- Carries a drone's motor on its arm and houses the speed controller.
- Datum: where the rotor's axis meets the arm's axis; x outward, z up.
- Arm: 40 mm tube. Two straps under it at x = ±34 pull upward with M4 screws at y = ±26.
- Motor: flat 98 mm base at z = 44 with M4 threads at (±18, ±26).
- Controller: 94 x 38 x 13 mm block, x = -80 to 14, glued in. Capacitors stand 15 higher at its inboard end, under a cover with M3 screws at (-68, ±26.5).
- Leads come up from the tube at x = -14 in a 20 mm liner.
- Lift 152 N, torque 6.3 N m.
- Controller heat must get out; spray and wash water that get in must too.
- Volume: 3,600 a year.

The part is a tray, a saddle and a heat sink at once. At 3,600 a year a die-casting in A380 gives all three in one shot, with only the threads cut afterwards.

The tray is 133 x 62 mm with 2.4 mm walls. Its 3 mm floor steps up over the tube, so the controller lies on metal at z = 24. It ends at 37, which leaves 7 mm under the motor.

Lift should bend the thin floor as little as possible. Four columns run from the motor's face down to the underside, for long screws from below, and two ribs cast to a 40 mm curve sit on the tube. The strap bosses beside them are tapped 16 mm deep; each screw takes 152 / 4 = 38 N of lift. The bosses end 1 mm above the arm's axis, so the clamp closes on the tube before it closes on itself.

Two 5 mm drains stand either side of the tube, cast in. Drafts of 1 to 2° free the casting.

The model, in CadQuery:

```python
"""Motor holder."""

from math import radians, tan
import cadquery as cq

SIDES = (1, -1)
PITCH = {3: 0.5, 4: 0.7, 5: 0.8, 6: 1, 10: 1}  # ISO 261: coarse threads, and M10 x 1
CLEAR = {3: 3.4, 4: 4.5, 5: 5.5, 6: 6.6}  # ISO 273 medium clearance holes
DRAFT = 1
CAST_DRAFT = 2
ARM_D = 40
WEEP_D = 5
LEAD_X = -14
LEAD_D = 20
HOLDER_X, HOLDER_HALF, HOLDER_Z, HOLDER_WALL, HOLDER_R, HOLDER_NOSE = (-86, 47), 31, (14, 44), 2.4, 6, (37.5, 13)
HUMP = [(17, 14), (12, 21)]  # the floor steps over the tube
HOLDER_DRAIN = (-58, 23)  # the floor drains on each side of the tube
BOSS_Y, BOSS_D, STRAP_X, MOTOR_SCREW_X, COVER_SCREW_X = 26, 9, 34, 18, -68
STRAP_SPLIT = 1


def corners(size, x=0):
    return [(x + i * size[0] / 2, j * size[1] / 2) for i in SIDES for j in SIDES]


def pegs(points, z, direction, d, length, draft):
    """Round bosses or bores from height z, up (1) or down (-1), that narrow by their draft."""
    cone = cq.Solid.makeCone(
        d / 2, d / 2 - length * tan(radians(draft)), length, cq.Vector(0, 0, 0), cq.Vector(0, 0, direction)
    )
    return cq.Workplane("XY", origin=(0, 0, z)).pushPoints(points).eachpoint(lambda loc: cone.moved(loc), True)


HOLDER_FLOOR = HOLDER_Z[0] + 3
MOTOR_SCREWS, STRAP_SCREWS = corners((2 * MOTOR_SCREW_X, 2 * BOSS_Y)), corners((2 * STRAP_X, 2 * BOSS_Y))
COVER_SCREWS = [(COVER_SCREW_X, s * (BOSS_Y + 0.5)) for s in SIDES]


def holder_plan(inset=0):
    (rear, front), half, slant = HOLDER_X, HOLDER_HALF - inset, 0.6 * inset
    side = [
        (rear + inset, -half),
        (HOLDER_NOSE[0] - slant, -half),
        (front - inset, -HOLDER_NOSE[1] + inset / 4),
    ]
    points = [*side, *((x, -y) for x, y in reversed(side))]
    return cq.Sketch().polygon([*points, points[0]]).vertices().fillet(HOLDER_R - inset / 2)


def hump(grow):
    (foot, low), (crown, high) = HUMP
    wide, narrow = foot + 0.7 + 1.2 * grow, crown + 0.5 * grow
    return (
        cq.Workplane("YZ", origin=(HOLDER_X[0] - 5, 0, 0))
        .polyline([(-wide, low - 1), (wide, low - 1), (narrow, high + grow), (-narrow, high + grow)])
        .close()
        .extrude(200)
    )


low, top = HOLDER_Z
lean = (top - low) * tan(radians(DRAFT))

room = (
    cq.Workplane("XY", origin=(0, 0, top))
    .placeSketch(holder_plan(lean + HOLDER_WALL))
    .extrude(HOLDER_FLOOR - top, taper=CAST_DRAFT)
    .cut(hump(3))
)
for spots, d in ((MOTOR_SCREWS, BOSS_D + 0.6), (COVER_SCREWS, 7.2)):
    room = room.cut(pegs(spots, HOLDER_FLOOR, 1, d, top - HOLDER_FLOOR, 1.5))

holder = (
    cq.Workplane("XY", origin=(0, 0, low))
    .placeSketch(holder_plan())
    .extrude(top - low, taper=DRAFT)
    .cut(hump(0))
)
for s in SIDES:  # saddles
    saddle = (
        cq.Workplane("XY", origin=(s * STRAP_X, 0, HUMP[1][1] + 0.5))
        .rect(6, 2 * BOSS_Y)
        .extrude(STRAP_SPLIT - HUMP[1][1] - 0.5, taper=CAST_DRAFT)
    )
    holder = holder.union(saddle)

tube = cq.Workplane("YZ", origin=(HOLDER_X[0], 0, 0)).circle(ARM_D / 2).extrude(200)
drains = [(HOLDER_DRAIN[0], s * HOLDER_DRAIN[1]) for s in SIDES]
holder = (
    holder.cut(room)
    .union(pegs(STRAP_SCREWS, low, -1, BOSS_D - 0.6, low - STRAP_SPLIT, CAST_DRAFT))
    .cut(tube)
    .cut(pegs([(LEAD_X, 0)], HUMP[1][1] + 4, -1, LEAD_D, 4, CAST_DRAFT))
    .cut(pegs(MOTOR_SCREWS, top, -1, CLEAR[4] + 1, top - low, DRAFT))
    .cut(pegs(drains, HOLDER_FLOOR, -1, WEEP_D, HOLDER_FLOOR - low, CAST_DRAFT))
)

# M4 strap screws, tapped through from below
strap_taps = (
    cq.Workplane("XY", origin=(0, 0, STRAP_SPLIT))
    .pushPoints(STRAP_SCREWS)
    .circle(4 / 2)
    .extrude(HOLDER_FLOOR - STRAP_SPLIT)
)

# M3 cover screws, blind taps 8 deep with a drilled core
core, depth = 3 - PITCH[3], 8 + 2 * PITCH[3]
blind_tap = (
    cq.Workplane("XZ")
    .polyline([(0, 0), (3 / 2, 0), (3 / 2, -8), (core / 2, -8), (core / 2, -depth), (0, -depth - 0.3 * core)])
    .close()
    .revolve(360, (0, 0, 0), (0, 1, 0))
    .val()
)
cover_taps = (
    cq.Workplane("XY", origin=(0, 0, top))
    .pushPoints(COVER_SCREWS)
    .eachpoint(lambda loc: blind_tap.moved(loc), True)
)

result = holder.cut(strap_taps).cut(cover_taps)
```
